We need 4,000 rims a year for the drive wheels of a warehouse carrier. Each rim carries a bonded tread 8 mm thick and 50 mm wide, which brings the wheel to 180 mm. It bolts to a turning gearbox hub of 104 mm diameter. From the gearbox's mounting face, the hub's end face lies at 49.5 mm and the wheel's middle at 42.5 mm. A 70 mm nose centres the rim, and eight M5 threads lie on an 86 mm circle. A fixed flange of 144 mm diameter fills the first 12 mm. The wheel carries 3.5 kN and up to 70 N m on indoor concrete, and must come off outward.

A tread of 8 mm inside a 180 mm wheel leaves a rim of 164 mm. I turn it from thick 6061-T6 tube, since everything but the eight holes is concentric.

The barrel is 50 mm wide and 10 mm thick. It runs from 17.5 to 67.5 mm, so it clears the fixed flange by 5.5 mm and the turning hub by 20 mm all round.

The hub's face puts the 12 mm web near the outer side, where the screws can be reached. The barrel therefore overhangs inward by 32 mm. Its share of the load is 3.5 x 32/50 = 2.2 kN at 16 mm. Counting only 50 mm of circumference, that gives about 43 MPa, well within the alloy's strength.

The 70 mm bore centres the wheel, and the 5.5 mm holes only clamp it. At 70 N m each screw's joint has to hold 70 / 0.043 / 8 = 203 N by friction.

The model, in FreeCAD:

```python
"""Wheel rim. Its origin lies on the gearbox's mounting face, where the carrier's arm holds it, and z points outward along the axle."""

import math
import FreeCAD as App
import Part
from FreeCAD import Vector

TRACK = 710
WHEEL_D = 180
WHEEL_W = 50
TREAD_T = 8
ARM_X = 305
ARM_T = 15
ARM_FACE_X = ARM_X + ARM_T / 2
HUB_FACE, HUB_NOSE, RIM_CIRCLE, RIM_WEB = 49.5, 70, 86, 12  # the hub's end face from the mounting face, diameters of nose and screw circle, the web's thickness
RIM_D = WHEEL_D - 2 * TREAD_T
RIM_FROM = TRACK / 2 - WHEEL_W / 2 - ARM_FACE_X


def polar(r, angle):
    return r * math.cos(math.radians(angle)), r * math.sin(math.radians(angle))


def circle_of(d, count, start=0):
    return [polar(d / 2, start + k * 360 / count) for k in range(count)]


def turned(points):
    """The solid that an outline of (r, z) sweeps about z."""
    outline = Part.makePolygon([Vector(r, 0, z) for r, z in points + points[:1]])
    return Part.Face(outline).revolve(Vector(0, 0, 0), Vector(0, 0, 1), 360)


def rods(points, d, z0, z1):
    """Rounds along z at each (x, y)."""
    return [Part.makeCylinder(d / 2, z1 - z0, Vector(x, y, z0)) for x, y in points]


outer, web = RIM_FROM + WHEEL_W, HUB_FACE + RIM_WEB
rim = turned([(HUB_NOSE / 2, HUB_FACE + 1), (HUB_NOSE / 2 + 1, HUB_FACE), (RIM_D / 2 - 10, HUB_FACE), (RIM_D / 2 - 10, RIM_FROM), (RIM_D / 2, RIM_FROM),
              (RIM_D / 2, outer), (RIM_D / 2 - 10, outer), (RIM_D / 2 - 10, web), (HUB_NOSE / 2, web)])
rim = rim.cut(rods(circle_of(RIM_CIRCLE, 8), 5.5, HUB_FACE, web))

result = rim
Part.show(result)
```
